Final gear and output shaft of a waterproof servo. Datum: underside of its wheel, on its axis; the driving gear lies toward +x; mm.
- Below: fixed post Ø5.43 up to z 3.7, its shoulder at z −0.1.
- Sensor shaft inside the post: Ø3, flats 2 apart facing x, z 3.7 to 7.7; to be gripped without play.
- Driver: glass-filled nylon pinion, 12 teeth, module 0.6, 25°, shift +0.25, 11.6 away, z 0.8 to 5.5. Reduction 2.17:1. Its wheel above is Ø14.8.
- Housing 17.2 wide inside.
- Bush, bore Ø6, z 8.9 to 10.9; O-ring to z 12.4; housing ends at z 13.2.
- Horn: standard 25-tooth spline, Ø5.9, up to z 17.2; 2.6 self-tapping screw.
- Stop blocks from z 5.5 up, radius 4.5 to 8.2, faces at ±67° from +x; travel ±100°.
- Load: 0.36 N m, 29 N sideways at z 15.2.
- No water through; 100,000 yearly.

Teeth, bearings, sensor drive and horn spline share one axis, so one acetal moulding does it all. Acetal slides well on bronze. Against the pinion it does less well, as the glass fibres in the nylon can wear its teeth: they run greased, and their wear is still to be tested.

The wheel has 26 teeth and is 16.8 mm across, nearly all that the housing allows. It is 5 mm high, cored from below to a 1.2 mm web.

The bore is 5.5 mm, with 0.07 mm of play on the post. The journal is 5.92 mm, with 0.08 mm in the bush, and a collar below the bush takes an upward pull. At the spline's root, 360 N mm / 30 mm³ gives 12 MPa in torsion.

Ribs in the socket bite 0.05 mm into each flat, so the sensor follows without play. The 2.1 mm screw hole is blind; 2.1 mm of solid plastic between it and the socket keeps water out.

A 26 degree lug opposite the driver meets the blocks at 100 degrees each way.

The part in build123d (millimetres):

```python
"""Output gear."""

from collections import namedtuple
from math import acos, cos, degrees, pi, radians, sin, tan
from build123d import *

DRAFT = 0.5
ROOT_R = 0.4
Z_BOSS = 39.7
LEAD_IN = 0.3
Z_POST_SHOULDER = 26.4
POST_D = 5.5
Z_POST = 30.2
Toothing = namedtuple("Toothing", "module teeth shift addendum thinning pressure_angle")
WHEEL_4 = Toothing(0.6, 26, 0.1, 0.9, 0.03, 25)
END_PLAY, WEB_T = 0.1, 1.2  # a gear floats about one END_PLAY each way, which leaves 0.3 between two wheels
Z_GEAR_4, FACE_4, RIM_4_D, COLLAR_D = Z_POST_SHOULDER + END_PLAY, 5, 11, 7.5
LUG_R, LUG_ANGLE, LUG_H = 7, 26, 3
SPLINE_TEETH, SPLINE_D, SPLINE_ROOT_D, Z_TIP = 25, 5.9, 5.4, 43.7  # standard 25T servo spline
HORN_HOLE_D, HORN_HOLE_DEPTH = 2.1, 7  # for a 2.6 self-tapping horn screw
JOURNAL_PLAY = 0.08
JOURNAL_LEAD = 0.6
BUSH_BORE = 6
Z_BUSH = 35.4
POT_SHAFT_D = 3
POT_FLATS = 2
Z_POT_TIP = 34.2
SOCKET_RIB_PITCH = 1.2
SOCKET_GRIP = 2.2
SEAT_PLAY = 0.2
SOCKET_PLAY = 0.1
HEADROOM = 0.4  # between what must not touch
CRUSH_R, CRUSH, CRUSH_LEAD = 0.3, 0.05, 0.7  # crush ribs take up a seat's play: radius, bite and length of lead-in
ON_BASE = (Align.CENTER, Align.CENTER, Align.MIN)
HANGING = (Align.CENTER, Align.CENTER, Align.MAX)


def level(z):
    return Plane.XY.offset(z)


def polar(radius, angle):
    return radius * cos(radians(angle)), radius * sin(radians(angle))


def lean(height):
    """How far a drafted wall moves over that height."""
    return height * tan(radians(DRAFT))


def circles(builder, z, *diameters):
    """The round edges of those diameters at that height."""
    return [e for e in builder.edges().filter_by(GeomType.CIRCLE)
            if abs(e.center().Z - z) < 0.01 and any(abs(2 * e.radius - d) < 0.3 for d in diameters)]


def sector(z, x, r0, r1, start, end):
    with BuildSketch(level(z)) as part_ring:
        with Locations((x, 0)):
            Circle(r1)
            Circle(r0, mode=Mode.SUBTRACT)
            Polygon((0, 0), polar(2 * r1, start), polar(2 * r1, end), align=None, mode=Mode.INTERSECT)
    return part_ring.sketch


def crush_ribs(z, x, across, pitch, length):
    """Two pairs of hanging ribs with pointed ends, which face each other and bite into a part that measures "across" along x."""
    with BuildPart() as ribs:
        with Locations((x, 0, z)), GridLocations(across + 2 * (CRUSH_R - CRUSH), pitch, 2, 2):
            Cylinder(CRUSH_R, length, align=HANGING)
            with Locations((0, 0, -length)):
                Cone(CRUSH_R / 3, CRUSH_R, CRUSH_LEAD, align=HANGING)
    return ribs.part


def tip_radius(toothing):
    return toothing.module * (toothing.teeth / 2 + toothing.shift + toothing.addendum)


def toothed(z, toothing, tooth_at=None, gap_at=None):
    """Involute teeth with round roots; a tooth or a gap points to the mating gear."""
    module, teeth, shift, _, thinning, pressure_angle = toothing
    alpha, pitch = radians(pressure_angle), 360 / teeth
    base, root, tip = module * teeth / 2 * cos(alpha), module * (teeth / 2 + shift - 1.25), tip_radius(toothing)
    foot = max(base, root + 0.25 * module)
    radii = [foot + (tip - foot) * (k / 4) ** 1.5 for k in range(5)]
    at_base = (pi / 2 + 2 * shift * tan(alpha) - thinning) / teeth + tan(alpha) - alpha
    flank = [(r, degrees(at_base - tan(acos(base / r)) + acos(base / r))) for r in radii]
    first = gap_at + pitch / 2 if tooth_at is None else tooth_at
    with BuildSketch(level(z)) as gear:
        with BuildLine():
            for k in range(teeth):
                middle = first + k * pitch
                rising = [polar(r, middle - half) for r, half in flank]
                falling = [polar(r, middle + half) for r, half in reversed(flank)]
                Spline(rising)
                ThreePointArc(rising[-1], polar(tip, middle), falling[0])
                Spline(falling)
                ThreePointArc(falling[-1], polar(root, middle + pitch / 2), polar(foot, middle + pitch - flank[0][1]))
        make_face()
    return gear.sketch


collar, spline, tip = Z_BUSH - END_PLAY - Z_GEAR_4, Z_BOSS - JOURNAL_LEAD - Z_GEAR_4, Z_TIP - Z_GEAR_4
bore_top, socket_top, web = Z_POST + HEADROOM - Z_GEAR_4, Z_POT_TIP + HEADROOM - Z_GEAR_4, FACE_4 - WEB_T
with BuildPart() as gear:
    # Wheel, cored from below between hub and rim, with the stop lug on top
    extrude(toothed(0, WHEEL_4, gap_at=0), FACE_4)
    with BuildSketch():
        Circle(RIM_4_D / 2)
        Circle(COLLAR_D / 2, mode=Mode.SUBTRACT)
    extrude(amount=web, taper=2 * DRAFT, mode=Mode.SUBTRACT)
    fillet(circles(gear, web, RIM_4_D, COLLAR_D), ROOT_R)
    extrude(sector(FACE_4, 0, SPLINE_D / 2, LUG_R, 180 - LUG_ANGLE / 2, 180 + LUG_ANGLE / 2), LUG_H)

    # Thrust collar, journal with a lead-in for bush and O-ring, and spline
    journal = (BUSH_BORE - JOURNAL_PLAY) / 2
    with Locations((0, 0, FACE_4)):
        Cone(COLLAR_D / 2, COLLAR_D / 2 - 2 * lean(collar - FACE_4), collar - FACE_4, align=ON_BASE)
        Cylinder(journal, spline - FACE_4, align=ON_BASE)
    with Locations((0, 0, spline)):
        Cone(journal, journal - LEAD_IN - 0.1, JOURNAL_LEAD, align=ON_BASE)
    with BuildPart():
        pitch, crest, root = 360 / SPLINE_TEETH, SPLINE_D / 2 - 0.01, SPLINE_ROOT_D / 2
        with BuildSketch(level(spline)):
            tooth = ((root, -0.42), (crest, -0.1), (crest, 0.1), (root, 0.42))
            Polygon(*[polar(r, (k + part) * pitch) for k in range(SPLINE_TEETH) for r, part in tooth], align=None)
        extrude(amount=tip - spline, taper=DRAFT)
        with Locations((0, 0, tip)):
            Cone(root - 0.1 + 6, root - 0.1, 6, align=HANGING, mode=Mode.INTERSECT)
    with Locations((0, 0, tip)):
        CounterSinkHole(HORN_HOLE_D / 2, HORN_HOLE_D / 2 + 0.1, HORN_HOLE_DEPTH, 90)

    # Bore for the fixed post, and the ribbed socket that grips the potentiometer's flats
    with Locations(Rotation(180, 0, 0)):
        CounterSinkHole(POST_D / 2, POST_D / 2 + 0.2, bore_top, 60)
    with BuildSketch(level(socket_top)):
        Circle((POT_SHAFT_D + SEAT_PLAY) / 2)
        Rectangle(POT_FLATS + SOCKET_PLAY, 2 * POT_SHAFT_D, mode=Mode.INTERSECT)
    extrude(amount=bore_top - socket_top, taper=-DRAFT, mode=Mode.SUBTRACT)
    add(crush_ribs(socket_top, 0, POT_FLATS, SOCKET_RIB_PITCH, HEADROOM + LEAD_IN + SOCKET_GRIP))

result = gear.part
```
